Users turn a small vacuum valve with this handle and read the valve's state from the way it points. It takes 0.3 N m to start the valve, and we want less than 10 N at the finger.

Datum: the top of the valve's fixed collar, which is 28 mm across. An 8.4 mm shaft rises from it and ends at 9.5 mm. From 1.7 mm upward the shaft has a flat, 2.7 mm from its axis, facing the open passage; the handle must point that way. The shaft's end has a central hole for a 2.9 mm tapping screw with a 5.5 mm head, and a moulding stub up to 0.8 mm high, 2.6 mm off the axis on the side away from the flat.

The shaft may sink by 1.8 mm over the valve's life, and the handle must not touch the collar even then. Make it for 3,000 valves a year.

With the finger at 37 mm from the axis, 0.3 N m takes 8 N, so the arm reaches 42 mm. It narrows from 14 to 9 mm toward the tip and shows clearly where it points.

The underside sits 2 mm above the collar, which leaves 0.2 mm when the shaft has sunk by 1.8 mm. A D-shaped socket, 7.5 mm deep, takes the shaft and its flat, so the handle fits only one way round. Its roof has a small relief for the moulding stub. The screw's head is sunk into the top of the hub.

The hub is 25 mm across and 12.5 mm high. Hub and arm are hollow from below, with walls of 2.2 mm, since solid ones would sink. This also lets a simple mould part at the underside. PP is strong enough for a finger's load.

The model, in CadQuery:

```python
"""Valve lever. Hub and hollow arm; the arm points along -y. The collar's top is at z = 50."""

import math

import cadquery as cq

FINE_DRAFT = 0.6
SCREW_CLEAR = 3.2
SCREW_HEAD_HOLE = 6.5
SHAFT_D = 8.4
SHAFT_FLAT = 2.7
SHAFT_END = 59.5
LEVER_Z = 52
LEVER_H = 12.5
HUB_D = 25
LEVER_L = 42
LEVER_WALL = 2.2
ARM_ROOT = 14
ARM_TIP = 9


def turned(points):
    """A solid of revolution about z from its half section (radius, z)."""
    return cq.Workplane("XZ").polyline(points).close().revolve(360, (0, 0, 0), (0, 1, 0))


ROTOR_GATE_Y = 2.6

under, floor = cq.Plane(origin=(0, 0, LEVER_Z)), SHAFT_END - LEVER_Z


def hub_and_arm(inset):
    """The drafted hub and arm, drawn in by inset at the sides and top."""
    root, tip, end = ARM_ROOT / 2 - inset, ARM_TIP / 2 - inset, inset - LEVER_L
    outline = (
        cq.Sketch()
        .polygon([(root, 0), (-root, 0), (-tip, end), (tip, end), (root, 0)])
        .vertices("<Y")
        .fillet(3.5 - inset)
    )
    arm = cq.Workplane(under).placeSketch(outline).extrude(LEVER_H - 1.5 - inset, taper=2)
    hub = cq.Workplane(under).circle(HUB_D / 2 - inset).extrude(LEVER_H - inset, taper=2)
    return arm.union(hub)


lever = hub_and_arm(0).edges(">Z").fillet(1.2).cut(hub_and_arm(LEVER_WALL))
lever = lever.union(
    turned([
        (0, LEVER_Z),
        (SHAFT_D / 2 + LEVER_WALL, LEVER_Z),
        (SHAFT_D / 2 + LEVER_WALL + 0.2, LEVER_Z + LEVER_H - 1),
        (0, LEVER_Z + LEVER_H - 1),
    ])
)

bore_r, flat_y = SHAFT_D / 2 + 0.05, -SHAFT_FLAT - 0.1
flat_x = math.sqrt(bore_r**2 - flat_y**2)
shaft_hole = (
    cq.Workplane(under)
    .moveTo(-flat_x, flat_y)
    .lineTo(flat_x, flat_y)
    .threePointArc((0, bore_r), (-flat_x, flat_y))
    .close()
    .extrude(floor, taper=FINE_DRAFT)
)
# room for the moulding stub on the shaft's end
gate_room = cq.Workplane("XY", origin=(0, ROTOR_GATE_Y, SHAFT_END)).circle(1.3).extrude(0.8)

result = (
    lever.cut(shaft_hole)
    .cut(gate_room)
    .copyWorkplane(cq.Workplane("XY", origin=(0, 0, LEVER_Z + LEVER_H)))
    .cboreHole(SCREW_CLEAR, SCREW_HEAD_HOLE + 1, LEVER_H - floor - LEVER_WALL)
)
```
